Please design the rear foot of an analytical balance. It screws in or out until all four feet stand, over a range of at least 4 mm.

With the bench as zero and the foot screwed home, an aluminium bed lies between 14 and 20 mm and has an M5 thread right through it. Under the bed hangs the plastic housing, between 11 and 14 mm, with a hole of 8.2 mm on the same axis. The housing moves a little with temperature and must not be touched.

A balance that rocks on two feet puts 5.7 x 9.81 / 2 = 28 N on each. Dragging it along the bench adds about half of that sideways, 14 N at the foot's tip. The bench is wiped with water and 70% ethanol. Yearly need: 6,000, two for each balance.

A slim foot, turned in one piece from 303 stainless bar, suits this: the steel cuts freely and bears wet benches.

The foot is 10 mm across and ends 0.5 mm below the housing. From there a 7 mm neck goes up to the bed, with 0.6 mm free all round in the housing's hole, so the load passes the plastic by. A relief 3.8 mm across and 1.5 mm long follows the neck, which lets its shoulder seat flat on the bed.

Above it come 10 mm of full M5 thread. Screwed out by 5.5 mm, it still fills the bed's 6 mm.

The relief is the weakest section. With the foot 4 mm out and dragged sideways, it bends under 14 N at 15.5 mm: 14 x 15.5 / 5.4 = 40 MPa, far below the steel's yield.

CAD program (OpenSCAD, mm):

```openscad
// Rear foot. The two front feet are wheels that level the balance; this one screws out until all four feet stand.

$fn = 96;

WALL = 3;
BASE_Z = 11;
INSIDE_Z = BASE_Z + WALL;
FOOT_D = 10;
FOOT_NECK = 7;
FOOT_STUD = 12;

r = FOOT_D / 2;
neck = FOOT_NECK / 2;
top = INSIDE_Z + FOOT_STUD;

// M5
stud = [
    [1.9, INSIDE_Z],
    [1.9, INSIDE_Z + 1.5],
    [2.5, INSIDE_Z + 1.5],
    [2.5, top - 0.5],
    [2, top],
    [0, top]
];

// A piece of revolution about Z from the [radius, z] corners of its section.
module turned(points) {
    rotate_extrude()
        polygon(points);
}

turned(concat(
    [
        [0, 0],
        [r - 0.8, 0],
        [r, 0.8],
        [r, BASE_Z - 0.5],
        [neck, BASE_Z - 0.5],
        [neck, INSIDE_Z]
    ],
    stud
));
```
